The electrical units of a turnstile should go in and come out as one wired set, on the back wall inside its beam. Design what carries them; 400 a year. Between a bulkhead and the column there are 285 mm of wall, 234 mm high. Four M4 weld studs, each with a 5.5 mm flange at its root, stand on the wall 190 mm apart lengthwise and 182 mm apart in height. Their centre is 138 mm from the column and 103.5 mm above the beam's floor, and their nuts have 10 mm flanges. With x and y from the studs' centre, the power supply (82 x 99 mm, M3 threads in its base, 62 x 74 mm apart) sits at (33, -10). The control board, 100 x 90 mm with holes 90 x 80 mm apart, sits at (-74, 0) on pressed-in standoffs with 4.2 mm shanks. The breaker's rail, with two M4 screws 24 mm apart, is at (108, 10). The whole set weighs under 1 kg, and it's dry in there.

The supply is screwed from behind and the rail has nuts behind it, so the units need a raised floor. A top-hat section gives it with four folds. The floor stands 12 mm off the wall, with 10.8 mm clear beneath, and the rail's 8 mm screws reach less than 6 mm into that.

For under a kilogram in a dry place, 1.21 mm galvanised sheet is enough and needs no further finish. It is laser-cut, so all the hole patterns come from one program and stay true to each other.

The tray is 260 mm long and 200 mm over its feet, inside the 285 x 234 mm of wall. On its studs it clears the column by 8 mm and the beam's floor by 3.5 mm. The holes in the feet are 7 mm. They pass over the studs' 5.5 mm flanges, so the feet lie flat on the wall, and they allow for studs welded slightly out of place. The nuts' 10 mm flanges bridge them; plain M4 nuts, 7 mm across flats, would not.

CAD program (OpenSCAD, mm):

```openscad
/* Tray. */

$fn = 96;

SHEET = 1.21;
BEND_R = 1.6;
TRAY_L = 260;
TRAY_W = 160;
TRAY_FOOT = 20;
TRAY_H = 12;
TRAY_STUDS = [for (x = [-95, 95], y = [-91, 91]) [x, y]];
SUPPLY_AT = [33, -10];
SUPPLY_HOLES = [62, 74];
BREAKER_AT = [108, 10];
RAIL_HOLES = 24;
BOARD_AT = [-74, 0];
BOARD_HOLES = [90, 80];
eps = 0.01;

function grid(size) = [for (i = [-1, 1], j = [-1, 1]) [i * size.x / 2, j * size.y / 2]];

function arc(centre, r, from, to) =
    let (steps = $fn / 4)
    [for (i = [0:steps])
        let (a = from + (to - from) * i / steps)
        centre + r * [cos(a), sin(a)]];

// Half of the folded sheet, from the middle of the tray to the edge of a foot
module half_profile() {
    foot = TRAY_W / 2 + TRAY_FOOT;
    inside = TRAY_W / 2 - SHEET / 2;
    outside = TRAY_W / 2 + SHEET / 2;
    top_bend = [inside - BEND_R, TRAY_H - SHEET - BEND_R];
    foot_bend = [outside + BEND_R, SHEET + BEND_R];

    polygon(concat(
        [[0, TRAY_H]],
        arc(top_bend, BEND_R + SHEET, 90, 0),
        arc(foot_bend, BEND_R, 180, 270),
        [[foot, SHEET], [foot, 0]],
        arc(foot_bend, BEND_R + SHEET, 270, 180),
        arc(top_bend, BEND_R, 0, 90),
        [[0, TRAY_H - SHEET]]
    ));
}

module holes(centre, points, d) {
    for (p = points)
        translate([centre.x + p.x, centre.y + p.y, -eps])
            cylinder(d = d, h = TRAY_H + 2 * eps);
}

module tray() {
    difference() {
        rotate([90, 0, 90])
            linear_extrude(TRAY_L, center = true) {
                half_profile();
                mirror([1, 0]) half_profile();
            }

        holes([0, 0], TRAY_STUDS, 7);
        holes(SUPPLY_AT, grid(SUPPLY_HOLES), 3.4);
        holes(BOARD_AT, grid(BOARD_HOLES), 4.2);
        holes(BREAKER_AT, [[-RAIL_HOLES / 2, 0], [RAIL_HOLES / 2, 0]], 4.5);
    }
}

tray();
```
